Two crank shafts of a hand winch each turn in a bearing in the same 4 mm steel wall, and this part is that bearing. The shaft is 15.85 mm across and the hole in the wall is 20 mm. Inside the wall, a gear's face runs 1.2 mm from the wall. Outside, a retaining ring of 23 mm diameter bears toward the wall, its face 1.7 mm from it. At the winch's rated pull the radial load reaches about 3 kN, at hand-cranking speed, outdoors, with grease only once a year. 100,000 are needed a year.

Slow turning, a high load and rare greasing suit an oil-filled sintered steel bush. Pressing and sizing give its finished shape without machining.

The bore is 16 mm, 0.15 mm over the shaft before the bush is pressed in. The outside is 20.07 mm, a press fit in the 20 mm hole, with a small lead at the inner end to start it. That leaves a wall of 2 mm, thick enough to press. The press fit's 0.07 mm closes the bore by about 0.06 mm, so about 0.09 mm of play is left on the shaft, which still turns freely.

A flange, 24 mm across and 1.5 mm thick, stops the bush against the wall's outer face and gives the retaining ring a face to run on, with 0.2 mm to spare. The inner end stands 1 mm past the wall, so the gear rubs on the bush and not on the wall. The length is then 6.5 mm, and 3 kN gives 3,000 / (16 × 6.5) = 29 MPa.

The model, in CadQuery:

```python
"""Far bush."""

import cadquery as cq

WALL = 4
SEAT_D = 16
PRESS = 0.07
BUSH_IN = 1
BUSH_FLANGE = 1.5
BUSH_LEAD = 0.3
FAR_BUSH_D, FAR_FLANGE_D = 20, 24
bore = SEAT_D
d = FAR_BUSH_D
flange_d = FAR_FLANGE_D

r, low = (d + PRESS) / 2, -WALL - BUSH_IN

result = (
    cq.Workplane("XZ")
    .polyline([
        (bore / 2, low),
        (r - 0.5, low),
        (r - 0.2, low + BUSH_LEAD),
        (r, low + BUSH_LEAD),
        (r, 0),
        (flange_d / 2, 0),
        (flange_d / 2, BUSH_FLANGE),
        (bore / 2, BUSH_FLANGE),
    ])
    .close()
    .revolve(360, (0, 0, 0), (0, 1, 0))
)
```
